A warehouse robot lifts racks with two lift units, each standing on a beam across the welded steel chassis. Design that beam; 100 are needed a year, and one design serves front and rear.

Datum: the beam's middle, x across the robot, heights from the floor sheet.
- It lies on the floor sheet and meets the side walls' inner faces at x = ±397.
- Steel pads, 8 mm thick, sit on it at height 40, centred near x = ±40 and ±183, and on the front beam also near ±250. After welding they are tapped M8 right through, and reamed 5 mm through at x = ±199. A jig sets these holes, up to 2.5 mm off the beam's own marks. Screws and tools run out below the pads.
- Caster openings begin 20 mm to one side of the centreline; a load-carrying pad meets the other side at 20 mm.
- Worst load, with the lift stalled: 2.2 kN down at each of x = ±150, carried at x = ±260.

The pads' height and the openings leave a 40 x 40 mm space, so I fill it with square S235 tube, 2 mm thick, which welds directly to sheet and pads. It is sawn to 794 mm to reach both walls.

Under each tapped hole the top wall gets a 14 mm hole, and under each reamed one a 10 mm hole. These give an M8 tap 3 mm and a 5 mm reamer 2.5 mm of room all round, so the jig decides the position and the tools never touch the tube.

The holes at x = ±40 lie where bending is greatest. The moment is 2.2 kN x 110 mm = 242 Nm. With a hole in the top wall the section modulus is about 2,700 mm³, which gives 90 MPa against a yield of 235 MPa. The hole pattern is symmetrical, so the beam fits either way round.

The part in build123d (millimetres):

```python
"""Cross member. z = 0 is the tube's axis, 20 above the floor sheet."""

import math
from build123d import *

HALF_W = 400
STEEL = 3
TUBE, TUBE_WALL, TUBE_R = 40, 2, 3
PAD_DOWEL = 16
TAP_ROOM, REAMER_ROOM = 14, 10  # in the tube under a pad, wherever the jig puts the hole
BUMP_X = 250
LIFT_BOLTS = (-183, -40, 40, 183)
CUT = Mode.SUBTRACT
X = Vector(1, 0, 0)
Y = Vector(0, 1, 0)
SIDE = Plane((0, 0, 0), x_dir=Y, z_dir=X)  # x to the rear, y up


def four(x, y):
    return [(x, y), (-x, y), (-x, -y), (x, -y)]


def mirrored(points):
    """The points of the left side, then those of the right."""
    return [(s * x, y) for s in (1, -1) for x, y in points]


def disc(d, z0, z1, at=((0, 0),), plane=Plane.XY, mode=Mode.ADD):
    with Locations(*[plane.location * Pos(x, y, (z0 + z1) / 2) for x, y in at]):
        Cylinder(d / 2, abs(z1 - z0), mode=mode)


def bore(d, z0, z1, at=((0, 0),), plane=Plane.XY):
    disc(d, z0, z1, at, plane, CUT)


def path(points, closed=False):
    """Lines through the points; a point (x, y, r) is rounded."""
    corners, edges, spots = [Vector(p[0], p[1]) for p in points], [], []
    for k, (p, c) in enumerate(zip(points, corners)):
        if len(p) > 2 and p[2]:
            a, b = (corners[k - 1] - c).normalized(), (corners[(k + 1) % len(corners)] - c).normalized()
            half = math.radians(a.get_angle(b)) / 2
            start, end = c + a * (p[2] / math.tan(half)), c + b * (p[2] / math.tan(half))
            edges.append(Edge.make_three_point_arc(start, c + (a + b).normalized() * (p[2] / math.sin(half) - p[2]), end))
            spots.append((start, end))
        else:
            spots.append((c, c))
    pairs = zip(spots, spots[1:] + spots[:1] if closed else spots[1:])
    return edges + [Edge.make_line(a[1], b[0]) for a, b in pairs if (a[1] - b[0]).length > 1e-6]


def outline(points):
    return Face(Wire(path(points, True)))


def rect(w, h, r=0, x=0, y=0):
    return outline([(x + a, y + b, r) for a, b in four(w / 2, h / 2)])


def slab(face, z0, z1, plane=Plane.XY, mode=Mode.ADD):
    extrude(plane.offset(z0) * face, amount=z1 - z0, dir=plane.z_dir, mode=mode)


def tube(w, h, wall, z0, z1, plane):
    slab(rect(w, h, TUBE_R), z0, z1, plane)
    slab(rect(w - 2 * wall, h - 2 * wall, max(TUBE_R - wall, 0)), z0, z1, plane, CUT)


PAD_SCREWS, BASE_DOWELS = [(x, 0) for x in (*LIFT_BOLTS, BUMP_X, -BUMP_X)], mirrored([(LIFT_BOLTS[-1] + PAD_DOWEL, 0)])

with BuildPart() as p:
    tube(TUBE, TUBE, TUBE_WALL, STEEL - HALF_W, HALF_W - STEEL, SIDE)
    bore(TAP_ROOM, 0, TUBE / 2, PAD_SCREWS)
    bore(REAMER_ROOM, 0, TUBE / 2, BASE_DOWELS)

result = p.part
```
